A pipette tip box is open underneath, and this part closes it to guard the points of the tips. We need 500,000 a year. Heights count from the bench, widths from the box's centre.

- The box's skirt is 100.9 mm square inside at the bench, narrows upward by 1° a side, and is 1.3 mm thick and springy.
- Its left and right walls each have two windows, 9 mm long and 3 mm high, centred 18 mm either side of the middle, with sills at 3.4 mm.
- Two ribs on each wall, 36 mm either side of the middle, end at 11 mm and reach in to 49 mm from the centre.
- The back wall has a notch 22 mm wide and 10 mm high.
- Points hang at 4.9 mm, out to 40.5 mm each way, and need 2 mm free below.
- It goes in from below, one way round only, and comes out by hand for wiping.
- It admits steam at 121 °C and drains.

Snaps, a rim and drain slots in one piece suit an injection moulding, and PP stands the steam.

It is a tray with a 1.2 mm floor and walls that thin from 1.2 mm to about 1 mm at the rim. The floor's top lies at 1.7 mm, which leaves 3.2 mm under the points. The wall rises to the ribs at 11 mm, covers the windows from behind and stiffens the floor against warping. Play in the skirt is 0.25 mm a side.

Four barbs catch 0.8 mm of the skirt's wall. They are ramped above to go in, and their backs slope at 35 degrees so that a pull cams them out. A tab 20 mm wide lies in the notch. It blocks any other way round, and its pocket gives a thumbnail a floor to pull on.

Slots of 18 x 5 mm near the corners lie outside the rows of points. They pass steam and water but are too narrow for a finger. The gate sits in a dimple 0.8 mm deep, so its stub cannot touch the bench.

The part in build123d (millimetres):

```python
"""Bottom plate. Z = 0 is its underside, which lies 0.5 above the bench."""

from math import radians, tan
from build123d import *

DRAFT = 1
FINE_DRAFT = 0.5  # on the tab
SHUT_OFF = 3  # where the mould's halves close on each other
LEAN = tan(radians(DRAFT))
CORNER_R = 1
EDGE_R = 0.4
INSIDE_R = 0.5
ON_FLOOR = (Align.CENTER, Align.CENTER, Align.MIN)
SKIRT_W = 103.5
WALL = 1.3
NOTCH_H = 10
MOUTH_W = SKIRT_W - 2 * WALL
PLATE_Z, CATCH_Z, RIM_Z = 0.5, 4, 11  # its underside, barbs and rim
PLATE_T, PLATE_CHAMFER = 1.2, 0.4
PLATE_PLAY = 0.25  # a side
BARB_L, BARB_H, BARB_CATCH, BARB_LAND, BARB_PITCH = 8, 2.5, 0.8, 0.5, 36
BARB_BACK = tan(radians(35))  # the slope of its back, which lets go when the tab is pulled
BARB_OUT = PLATE_PLAY + BARB_CATCH
DRAIN_L, DRAIN_W, DRAIN_X, DRAIN_Y = 18, 5, 38, 45.5  # slots beside the outer rows of points
DIMPLE_D, DIMPLE_TOP_D, DIMPLE_H = 8, 5, 0.8
PLATE_H, BARB_Z = RIM_Z - PLATE_Z, CATCH_Z - PLATE_Z
PLATE_W = MOUTH_W - 2 * (CATCH_Z * LEAN + PLATE_PLAY)
TAB_W, POCKET_W = 20, 18
TAB_OUT = PLATE_PLAY + WALL  # flush with the skirt


def tier(width, foot, top, radius, top_r=0, angle=DRAFT):
    """A square block with round corners that narrows upward by its draft angle."""
    with BuildPart() as block:
        with BuildSketch(Plane.XY.offset(foot)):
            Rectangle(width, width)
        extrude(amount=top - foot)
        draft(block.faces().filter_by(Axis.Z, reverse=True), Plane.XY.offset(foot), angle)
        fillet(block.edges().group_by(Axis.Z)[1], radius)
        if top_r:
            fillet(block.edges().group_by(Axis.Z)[-1], top_r)
    return block.part


def rib(length, thickness, height):
    """A drafted rib along X that hangs from the XY plane, measured at its root."""
    with BuildPart() as blade:
        with BuildSketch():
            Rectangle(length, thickness)
        extrude(amount=-height)
        draft(blade.faces().filter_by(Axis.Z, reverse=True), Plane.XY, -FINE_DRAFT)
    return blade.part


def thumb_pocket(reach):
    """The hollow between the cheeks of the bottom plate's tab, out to that far from its wall."""
    wall = Plane((0, PLATE_W / 2, BARB_Z), x_dir=(-1, 0, 0), z_dir=(0, 1, LEAN))
    with BuildPart() as pocket:
        with BuildSketch(wall), Locations((0, PLATE_T - BARB_Z)):
            Trapezoid(POCKET_W, PLATE_H, 90 + SHUT_OFF, align=(Align.CENTER, Align.MIN))
        extrude(amount=reach)
    return pocket.part


# A drained tray that guards the points from below and stands behind the skirt's openings
floor_w, root = PLATE_W - 2 * BARB_Z * LEAN, PLATE_T / 2
tab_foot = rib(TAB_W, TAB_OUT + root, BARB_Z)
tab_head = rib(TAB_W, TAB_OUT + root, NOTCH_H - PLATE_PLAY - CATCH_Z)
with BuildPart() as plate:
    add(tier(floor_w, 0, BARB_Z, CORNER_R, angle=-DRAFT))
    add(tier(PLATE_W, BARB_Z, PLATE_H, CORNER_R))
    chamfer(plate.edges().group_by(Axis.Z)[-1], PLATE_CHAMFER)
    add(tier(floor_w - 2 * PLATE_T, PLATE_T, PLATE_H, INSIDE_R, angle=-DRAFT), mode=Mode.SUBTRACT)
    fillet(plate.faces().filter_by(Plane.XY).sort_by(Axis.Z)[1].edges(), EDGE_R)
    # Four barbs, ramped above; their sloping backs hold the rim up against the stop ribs
    with BuildSketch(Plane.XZ.offset(-BARB_PITCH / 2), Plane.XZ.offset(BARB_PITCH / 2)):
        with Locations((PLATE_W / 2, BARB_Z)):
            Polygon((-root, -(BARB_OUT + root) * BARB_BACK), (BARB_OUT, 0), (BARB_OUT, BARB_LAND),
                    (-BARB_H * LEAN, BARB_H), align=None)
        mirror(about=Plane.YZ)
    extrude(amount=BARB_L / 2, both=True)
    # The tab lets the plate in one way only, and a thumb pulls it out by the floor of the tab's pocket
    with Locations((0, (PLATE_W + TAB_OUT - root) / 2, BARB_Z)):
        add(tab_foot)
        add(tab_head, rotation=(180, 0, 0))
    add(thumb_pocket(2 * TAB_OUT), mode=Mode.SUBTRACT)
    # A slot in each corner lets steam in and water out
    with BuildSketch(), GridLocations(2 * DRAIN_X, 2 * DRAIN_Y, 2, 2):
        SlotOverall(DRAIN_L, DRAIN_W)
    extrude(amount=PLATE_T, taper=-DRAFT, mode=Mode.SUBTRACT)
    # A dimple keeps the gate's stub off the bench
    with Locations((0, 0, PLATE_T)):
        Cone(DIMPLE_D / 2, DIMPLE_TOP_D / 2, DIMPLE_H, align=ON_FLOOR)
    Cone(DIMPLE_D / 2, DIMPLE_TOP_D / 2, DIMPLE_H, align=ON_FLOOR, mode=Mode.SUBTRACT)

result = plate.part
```
